This plate joins the driven base of an indoor delivery robot to the cabinet above. Datum: robot centre, x right, y rearward, in mm.

- Below it, M6-tapped: posts at (±150, ±165) and (0, ±262); wheel guide shafts at (±164, ±48).
- Above it, M6-tapped posts at (0, -205), (±140, 180) and (±160, -112).
- M4 screws enter it at (±58, -175), (±183, -32), (±210, 150) and (±32, -298). Others pass up through it at (±100, -314).
- A 50 mm square scanner passes at (0, -298), and a 14 mm grommet sits at (0, -234). Leads rise near the centre; a 48 mm cable trunk passes at (80, 274).
- In front, within x = ±150, a rib's inner face has R548.5 about (0, 214). Elsewhere the covers leave 526 x 680.
- Load: 700 N and 140 N m sideways from the cabinet; 1030 N upward from either pair of shafts, as a robot that is pushed sideways stands on one drive wheel.
- 100 a year.

Everything here is a hole pattern in one plane, so the deck is a flat laser-cut plate of 5052-H32 aluminium, 6 mm thick. That thickness gives the M4 threads eight turns, so no nuts are needed.

The wheel guide shafts bend it most. Each pushes up with 1030 / 2 = 515 N, 117 mm fore or aft of the nearest post below: 515 x 0.117 = 60 N m. Over a 100 mm strip that is 100 MPa, about half the sheet's yield of about 190 MPa.

The front edge follows the rib at R548, half a millimetre clear, so that a knock on the nose soon reaches the plate. A 52 mm opening lets the scanner through, and a 120 x 170 mm window passes the leads. At the rear the plate narrows to a tongue 44 mm wide. It still holds the post at (0, 262), and leaves the cable trunk free.

CAD program (CadQuery, mm):

```python
"""Base deck."""

import math
import cadquery as cq

BASE_FRONT, BASE_R_FRONT = -346, 560
SCANNER_Y = -298
SCANNER_COLLAR = 50
CLEAR = {3: 3.4, 4: 4.5, 5: 5.5, 6: 6.6, 8: 9, 12: 13}


def both(*points):
    """Each point and its mirror image."""
    return [(side * x, *rest) for x, *rest in points for side in ((1, -1) if x else (1,))]


def grid(xs, ys):
    return [(x, y) for x in xs for y in ys]


PLATE_T = 6
BRIDGE_POSTS = both((150, -165), (0, -262))
CABINET_POSTS, SLIM_POSTS = both((0, -205), (140, 180)), both((160, -112))
LID_SCREWS = both((58, -175), (183, -32))
SHOULDER_LEG = (210, 150)
NOSE_HALF = 150
NOSE_SCREWS = both((100, -314))
DECK_INSET = 12
CARRIER_X = 164
GUIDE_Y = 48
SENSOR_WAY = (0, -234)
SENSOR_WAY_D = 14
BRACKET_HOLES = both((32, 0))
DECK_WINDOW = (120, 170)


def about(centre, offsets):
    return [(centre[0] + u, centre[1] + v) for u, v in offsets]


def fore_and_aft(points):
    return [*points, *[(-x, -y) for x, y in points]]


GUIDE_POSTS = grid((CARRIER_X, -CARRIER_X), (-GUIDE_Y, GUIDE_Y))
BRACKET_SCREWS = about((0, SCANNER_Y), BRACKET_HOLES)

# Corners of the +x half behind the nose: x, y, radius
CORNERS = [(NOSE_HALF, -250, 20), (222, -70, 20), (222, 170, 15), (160, 198, 15), (60, 215, 15), (22, 276, 10)]

# The front edge follows the base plan, drawn in by the inset
front_y = BASE_FRONT + DECK_INSET
front_r = BASE_R_FRONT - DECK_INSET
nose_y = front_y + front_r - math.sqrt(front_r**2 - NOSE_HALF**2)

right = [(x, y) for x, y, _ in CORNERS]
left = [(-x, y) for x, y in reversed(right)]

deck = (
    cq.Workplane("XY")
    .moveTo(-NOSE_HALF, nose_y)
    .threePointArc((0, front_y), (NOSE_HALF, nose_y))
    .polyline(right + left, includeCurrent=True)
    .close()
    .extrude(PLATE_T)
)
for x, y, radius in both(*CORNERS):
    deck = deck.edges(cq.selectors.NearestToPointSelector((x, y, PLATE_T / 2))).fillet(radius)

# Deck window and scanner opening
window = cq.Workplane("XY").rect(*DECK_WINDOW).extrude(PLATE_T).edges("|Z").fillet(20)
scanner = (
    cq.Workplane("XY")
    .center(0, SCANNER_Y)
    .rect(SCANNER_COLLAR + 2, SCANNER_COLLAR + 2)
    .extrude(PLATE_T)
    .edges("|Z")
    .fillet(4)
)
deck = deck.cut(window).cut(scanner)

# Round holes, each group a diameter and its places
for d, places in (
    (CLEAR[6], fore_and_aft(BRIDGE_POSTS) + GUIDE_POSTS + CABINET_POSTS + SLIM_POSTS),
    (4, LID_SCREWS + both(SHOULDER_LEG) + BRACKET_SCREWS),
    (CLEAR[4], NOSE_SCREWS),
    (SENSOR_WAY_D, [SENSOR_WAY]),
):
    deck = deck.cut(cq.Workplane("XY").pushPoints(places).circle(d / 2).extrude(PLATE_T))

result = deck
```
